A stepper motor has to be held at the end of a slotted aluminium rail, with its shaft across the rail. Design the plate between them. All positions are from the shaft's axis.

- **Motor:** NEMA 17, 42.3 mm square. It has four M3 threads on a 31 mm square, 4.5 mm deep, and a pilot 22 mm across and 2 mm high. A pulley hub, 16 mm across, reaches to within 2.5 mm of the motor's face.
- **Rail:** it ends 24 mm away. Its side slot runs 1 mm below the axis and takes M5 slot nuts.
- **Carriage:** its plate travels between 11.5 and 14.5 mm above the axis and must be stopped 61.5 mm away.
- **Cover:** it leaves 21 mm above and below the axis and 21.5 mm on the side away from the rail. Keep 1.5 mm free for play.

The belt pulls toward the rail with up to 96 N, in a plane 10 mm from the rail's side face. 400 a year.

All the features lie in one plane, so this is a 3 mm 6061-T6 blank, laser-cut and anodised black. It measures 81 × 39 mm. The height leaves 1.5 mm to the cover above and below. The inner end, 61.5 mm from the shaft, stands high enough to stop the carriage plate.

A 22.3 mm hole centres the motor's pilot and lets the pulley's hub reach into the plate. Four 3.4 mm holes take the motor screws.

Two columns of three M5 clearance holes stand 33 and 53 mm from the shaft. The middle row lies 1 mm below the axis, on the rail's slot, and its two screws hold the plate. The other four holes are spare.

The belt's pull acts 11.5 mm from the plate's middle. Across a column of holes, 23.4 mm of metal remains, so the bending stress is 96 × 11.5 / 35.1 = 31 MPa.

The part in OpenSCAD (millimetres):

```openscad
// Motor plate.

$fn = 96;

m5_hole = 5.2;
m3_hole = 3.4;
plate_t = 3;
plate_r = 3;
grid = 10;
motor_rise = 1;  // over the slot, so that the belt runs level and clear of the top groove
motor_plate_l = 81;
motor_plate_w = 39;
motor_plate_x0 = -motor_plate_w / 2;
motor_plate_columns = [33, 53];
plate_rows = [-grid, 0, grid];
nema_pitch = 31;
pilot_d = 22;
pilot_hole = pilot_d + 0.3;

module plate_outline() {
    translate([motor_plate_x0, -motor_plate_w / 2])
        offset(r = plate_r)
            offset(delta = -plate_r)
                square([motor_plate_l, motor_plate_w]);
}

linear_extrude(height = plate_t)
    difference() {
        plate_outline();

        circle(d = pilot_hole);  // NEMA 17 face

        for (x = [-1, 1], y = [-1, 1])
            translate([x * nema_pitch / 2, y * nema_pitch / 2])
                circle(d = m3_hole);

        for (x = motor_plate_columns, y = plate_rows)
            translate([x, y - motor_rise])
                circle(d = m5_hole);
    }
```
